An antenna mast of 19.05 mm aluminium tube with a 3 mm wall plugs into the tail boom of an underwater glider, and this part has to hold it there without play, yet let it be removed for transport. The boom's mouth is a 60° conical seat, 23 mm across at its face; a union nut with a 24.5 mm cavity screws over the boom, and its inner shoulder, with a 19.5 mm hole, ends up 27 mm aft of that face. In air the mast's weight puts about 4 N m on the joint, three M4 set screws in the nut bear on the part 14 mm aft of the face, all of it is flooded with sea water, and 20 are needed a year.

A thread on the mast itself would cut into its 3 mm wall where bending is greatest. A sleeve bonded round it leaves the wall its full thickness.

The nose is a 60° cone that matches the boom's seat, so tightening the nut centres the mast and takes out all play. The rear face meets the nut's shoulder. The body is 23.8 mm across, which clears the nut's cavity and gives the set screws a plain land to grip.

The bore is 19.2 mm, leaving 0.075 mm a side for epoxy. Over 29 mm of length that gives about 1,700 mm² of bond, ample for 4 N m.

It is 6061-T6, aluminium like the mast, so the two make no cell in the sea, and it is hard-anodised. Cone and bore are turned in one chucking, because any error between them would tilt the mast.

The model, in build123d:

```python
"""Mast ferrule. Bonded on the mast. Its origin is on the axis, 21 mm forward of the boom's face; z points aft."""

from math import radians, tan
from build123d import *

MAST_D = 19.05
BOOM_SPIGOT_L = 21
CONE_R = 11.5
CONE_SLOPE = tan(radians(30))
FERRULE_R = 11.9
FERRULE_END = 48
BOND = 0.075  # epoxy gap a side


def contour(*points):
    """Half section for a revolve about z, from (radius, z) or (radius, z, chamfer)."""
    outline = []
    for before, here, after in zip((points[-1], *points), points, (*points[1:], points[0])):
        spot = Vector(*here[:2])
        outline += [spot + (Vector(*other[:2]) - spot).normalized() * here[2] for other in (before, after)] if len(here) > 2 else [spot]
    return Face(Wire.make_polygon([(p.X, 0, p.Y) for p in outline]))


bore, nose = MAST_D / 2 + BOND, MAST_D / 2 + 0.8
cone = [(r, BOOM_SPIGOT_L + (r - CONE_R) / CONE_SLOPE) for r in (nose, FERRULE_R)]
with BuildPart() as ferrule:
    revolve(contour((bore, cone[0][1]), *cone, (FERRULE_R, FERRULE_END, 0.3), (bore, FERRULE_END, 0.3)), Axis.Z)

result = ferrule.part
```
